A 40 mm wide timing belt runs on two 40-tooth pulleys in an electric cylinder. We want a separate rim on each end of both pulleys, to keep the belt from walking off. That is four per cylinder, 1,200 a year. At least one rim per pulley has to come off when the belt is changed.

Each end face of the pulley is 44 mm from the other and 100.5 mm across. It has a centring step, 69.8 mm in diameter and 2 mm high, and four M4 threads on an 80 mm circle. The belt's back runs at a diameter of 105.3 mm. The nearest fixed part leaves a round opening of 116 mm about the same axis at one pulley; at the other, four screw heads leave 114 mm. Side force from the belt is small, and speed is 400 rpm. The belt must not catch an edge as it enters.

The rim only has to turn back a belt that drifts, so 2 mm of DC01 sheet is enough. At 1,200 a year, spinning the flare on a round blank needs one simple form and no press tool. Four holes are then drilled in a jig, and the rim is zinc-plated.

The 70 mm bore drops over the pulley's step, which is as high as the rim is thick. The rim lies flat on the face out to about 101 mm, just past the teeth. From there it flares 12° away from the belt, so a belt that enters off centre meets a slope and not an edge.

The outer edge is about 111 mm across. It stands nearly 3 mm above the belt's back and still clears the 116 mm opening by 2.5 mm all round, and the screw heads at the other pulley by 1.5 mm.

Four 4.5 mm holes on the 80 mm circle take M4 screws, so the lower rims can come off for a new belt.

The model, in build123d:

```python
"""Pulley rim."""

import math
from build123d import *

CLEAR = {3: 3.4, 4: 4.5, 5: 5.5, 6: 6.6, 8: 9, 10: 11, 12: 13.5}
PULLEY_STEP_D = 70
RIM_D = 110
RIM_T = 2
RIM_FLAT_D = 101
RIM_FLARE = 12
RIM_PCD = 80


def polar(r, angle):
    return r * math.cos(math.radians(angle)), r * math.sin(math.radians(angle))


def circle_of(pcd, count, start=0):
    return [polar(pcd / 2, start + 360 * k / count) for k in range(count)]


RIM_HOLES = circle_of(RIM_PCD, 4, 45)


def half_section(steps):
    """The half section of a turned piece from its (diameter, z) corners."""
    with BuildSketch(Plane.XZ) as sketch:
        with BuildLine():
            Polyline([(d / 2, z) for d, z in steps], close=True)
        make_face()
    return sketch.sketch


def rim_profile():
    """The rim's outer face as (radius, z): flat, then flared away from the belt."""
    rise = (RIM_D - RIM_FLAT_D) / 2 * math.tan(math.radians(RIM_FLARE))
    return [(PULLEY_STEP_D / 2, RIM_T), (RIM_FLAT_D / 2, RIM_T), (RIM_D / 2, RIM_T + rise)]


bore, bend, edge = rim_profile()
out, down = polar(RIM_T, RIM_FLARE - 90)
belt_side = [(edge[0] + out, edge[1] + down), (bend[0] + RIM_T * math.tan(math.radians(RIM_FLARE / 2)), 0), (bore[0], 0)]
with BuildPart() as rim:
    revolve(half_section([(2 * r, z) for r, z in [bore, bend, edge, *belt_side]]), Axis.Z)
    with Locations(RIM_HOLES):
        Hole(CLEAR[4] / 2)

result = rim.part
```
